In a robot vacuum's dust bin, this part holds the filter layers as one cartridge that the owner lifts out. Datum: the centre of its front face; y is up, z runs with the air.

Requirements:
1. Hold a stack of gauze, sponge and pleated paper, 143 x 19 mm and 8.9 mm deep, bonded in from behind.
2. Slide down between two guides 146.4 mm apart. It stands on ribs at y = -10.9, and the lid stops it at y = 11.
3. Seal on a foam ring on the bin's rear wall. When fitted, the foam's face is at z = 13.9 at mid-height and leans back by 15.5 degrees toward the top. The ring is 3.5 mm wide, its outside 146 x 23 mm.
4. Lead the air to a port in that wall, 64 x 12 mm, near the middle.
5. Stand 1,200 Pa across a clogged filter.
6. Leave finger room on the dusty side.

Yearly need: 60,000.

The leaning seal suggests a wedge. As the frame goes down between its guides, its slanted rim rubs on the foam only over the last 3 mm or so, not all the way down. The outside is 146 x 21.8 mm. The depth grows from about 11 mm at the bottom to 17 mm at the top.

The stack ends 10.4 mm behind the face, so a room remains behind the pleats, 3.5 mm deep at mid-height. Air from the ends can reach the port through it.

A clogged filter pushes with 0.0012 x 143 x 19 = 3.3 N. That is little, so PC-ABS with walls of about 1.2 mm is enough, and the thin rim presses the foam well. In front, a 1.5 mm grid with five windows keeps the gauze in.

Two tabs, 22 mm wide and 7 mm long, stand out at the top edge for the fingers. The mould parts on the slanted rim.

The part in CadQuery (millimetres):

```python
"""Filter frame. A wedge, deeper than its pleats: the room behind them leads the air to the port. Two tabs lift it out."""

import math
import cadquery as cq

DRAFT = 0.6
FAR = 200
Z_LID = 74
BIN = (-92, 92, -58, 25)
BIN_WALL = 2
BIN_LEAN = 15
FILTER_HALF = 73
FILTER_Y = 3.9
FILTER_Z = (49.8, 71.6)
FILTER_TAB = (34, 56, 7)
FILTER_GASKET_T = 3
LID_SEAL_T = 2
SQUEEZED = 0.72
BEAD_H = 0.8


def tan(angle):
    return math.tan(math.radians(angle))


def centred(width, depth, r):
    return cq.Sketch().rect(width, depth).vertices().fillet(r).reset()


Z_BIN_RIM = Z_LID - SQUEEZED * LID_SEAL_T - BEAD_H

FILTER_SIZE, Z_FILTER, GRID_T, GUIDE_DRAFT = (2 * FILTER_HALF, FILTER_Z[1] - FILTER_Z[0]), sum(FILTER_Z) / 2, 1.5, 0.5
MEDIA = (FILTER_SIZE[0] - 2.6, FILTER_SIZE[1] - 2.6)
BACK_WALL_T = BIN_WALL * math.cos(math.radians(BIN_LEAN))
FILTER_DEPTH = BIN[3] - (Z_BIN_RIM - Z_FILTER) * tan(BIN_LEAN) - BIN_WALL * (1 + SQUEEZED * FILTER_GASKET_T / BACK_WALL_T) - FILTER_Y
FILTER_RIM = cq.Plane(origin=(0, 0, FILTER_DEPTH), xDir=(1, 0, 0), normal=(0, -tan(BIN_LEAN + GUIDE_DRAFT), 1))

y, (tab_x0, tab_x1, tab_l) = FILTER_SIZE[1] / 2, FILTER_TAB
deepest = FILTER_DEPTH + y * tan(BIN_LEAN + GUIDE_DRAFT) + 0.1
media_growth = 2 * (deepest - GRID_T) * tan(GUIDE_DRAFT)

frame = (
    cq.Workplane("XY")
    .workplane(offset=deepest)
    .placeSketch(centred(*FILTER_SIZE, 1))
    .extrude(-deepest, taper=GUIDE_DRAFT)
)
media = (
    cq.Workplane("XY")
    .workplane(offset=deepest)
    .rect(MEDIA[0] + media_growth, MEDIA[1] + media_growth)
    .extrude(GRID_T - deepest, taper=GUIDE_DRAFT)
)
above_rim = cq.Workplane(FILTER_RIM).rect(FAR, FAR).extrude(deepest)
windows = (
    cq.Workplane("XY")
    .rarray(28.2, 1, 5, 1)
    .placeSketch(centred(26.8, MEDIA[1] - 1.6, 1.5))
    .extrude(GRID_T)
)
tab_x = (tab_x0 + tab_x1) / 2
tabs = (
    cq.Workplane("XY")
    .pushPoints([(tab_x, y - 1.05), (-tab_x, y - 1.05)])
    .rect(tab_x1 - tab_x0, 1.7)
    .extrude(-tab_l, taper=DRAFT)
)

result = frame.cut(media).cut(above_rim).cut(windows).union(tabs)
```
